- Trying-on lens for the wearer's left eye in rimless eyeglasses. It also links the nose bridge to the side, and is the pattern from which the optician makes the prescription lens.
- Datum: lens centre on the front face; x toward the temple, z up.
- Fixings: two pairs of soft tubes, 1.4 mm diameter at 2.5 mm pitch, each pair level. Pair centres: x = -19.8, z = 7.6 and x = 19.7, z = 3.7. Both pairs point at a spot 130 mm behind the datum.
- Barbed pins spread the tubes. The last barb starts 2.1 mm behind the front face and must catch behind the lens.
- The tubes press on the hole walls for good, with up to an estimated 9.5 MPa.
- Room: x from -24.5 to 25. Height at least 24 mm.
- Wiped with a cloth; handled by its edges.
- 20,000 a year.

Clear acrylic is light, cheap and easy to drill, and this lens is only for trying on; but it is too weak between the holes, as the sum below shows. It is 2 mm thick, so the last barb comes out just behind it. The front is a sphere of 130 mm radius, because both pairs of tubes point at its centre; the holes are then square to the surface within a degree.

The outline is 47 x 27 mm: four shallow arcs with corners of 4 to 8 mm radius. It leaves 1.75 mm of lens outside the nose-side holes and 1.87 mm outside the others. The weak place is the 1.1 mm between two holes. On average it carries 9.5 x 1.4/1.1 = 12 MPa, and more at the hole's edge, against about 10 MPa that acrylic bears for good. The lens as drawn is thus overloaded by about a fifth, and may craze or crack there. Before it is made, the blank must change to hard-coated polycarbonate, which bears about 14 MPa for good; the holes stay as they are. This needs testing.

Hole mouths are opened to 1.6 mm, so that the tubes enter and the edges do not chip. A 0.2 mm bevel runs round both faces. The lens is edged from a moulded blank, which cuts away gate and parting line, and drilled in a jig.

The part in build123d (millimetres):

```python
"""Left lens."""

from math import asin, cos, degrees, radians, sin
from build123d import *

LEFT = 1
LENS_W, LENS_H, LENS_GAP = 47, 27, 18
LENS_T, LENS_R = 2, 130
LENS_BEVEL = 0.2  # safety bevel on both faces
LENS_CORNERS = [(23.2, 10.4), (21.5, -11.8), (-19, -10.4), (-23.4, 11.9)]
LENS_CROWNS = [(LENS_W / 2, 3), (3, -LENS_H / 2), (-LENS_W / 2, 7), (-3, LENS_H / 2)]
LENS_CORNER_R = [6, 7, 8, 4]
TILT, WRAP = 8, 6.5
EDGE_DEPTH = LENS_W ** 2 / 8 / LENS_R + LENS_T / 2  # the middle of the edge lies so far behind the front of the lens
LENS_X = (LENS_GAP + LENS_W * cos(radians(WRAP))) / 2 + EDGE_DEPTH * sin(radians(WRAP))
LENS_Z = 13.2
HOLE_D, HOLE_MOUTH, HOLE_PITCH = 1.4, 1.6, 2.5
BRIDGE_SEAT, END_SEAT = (12.8, 7.6), (52.1, 3.8)  # middle of a pair of holes: from the nose, above the lens centre


def lens_at(side):
    return Pos(side * LENS_X, 0, LENS_Z) * Rot(X=TILT) * Rot(Z=side * WRAP)


SPHERE = (lens_at(LEFT) * Pos(0, LENS_R, 0)).position  # centre of the left lens's curve


def yaw(x):
    return degrees(asin((x - SPHERE.X) / LENS_R))


def seat_at(side, x, rise):
    """A place on the front of a lens, with y pointing into it."""
    pitch = TILT - degrees(asin(rise / LENS_R))
    return Pos(side * SPHERE.X, SPHERE.Y, SPHERE.Z) * Rot(X=pitch) * Rot(Z=side * yaw(x)) * Pos(0, -LENS_R, 0)


def mounts_at(side):
    """The inner and the outer mount, with z pointing into the lens."""
    return [seat_at(side, *seat) * Rot(X=-90) for seat in (BRIDGE_SEAT, END_SEAT)]


def pins_at(side):
    return [mount * Pos(way * HOLE_PITCH / 2, 0, 0) for mount in mounts_at(side) for way in (-1, 1)]


def lens_outline():
    with BuildSketch(mode=Mode.PRIVATE) as outline:
        with BuildLine():
            for k, crown in enumerate(LENS_CROWNS):
                ThreePointArc(LENS_CORNERS[k], crown, LENS_CORNERS[(k + 1) % 4])
        make_face()
        for corner, radius in zip(LENS_CORNERS, LENS_CORNER_R):
            fillet(outline.vertices().sort_by_distance(corner)[0], radius)
    return outline.sketch


def meniscus(outline, taper=0):
    with BuildPart(mode=Mode.PRIVATE) as plate:
        with BuildSketch(Plane.XZ):
            add(outline)
        extrude(amount=-4 * LENS_T, taper=taper)
        with Locations((0, LENS_R, 0)):
            Sphere(LENS_R, mode=Mode.INTERSECT)
            Sphere(LENS_R - LENS_T, mode=Mode.SUBTRACT)
    return plate.part


def lens_holes(side):
    """Their mouths on both faces of the lens, with z pointing out of it."""
    return [lens_at(side).inverse() * pin * mouth for mouth in (Pos(0, 0, LENS_T), Rot(X=180)) for pin in pins_at(side)]


with BuildPart() as lens:
    add(meniscus(lens_outline()))
    chamfer(lens.faces().filter_by(GeomType.SPHERE).edges(), LENS_BEVEL)
    with Locations(*lens_holes(LEFT)):
        CounterSinkHole(HOLE_D / 2, HOLE_MOUTH / 2, counter_sink_angle=90)

result = lens.part
```
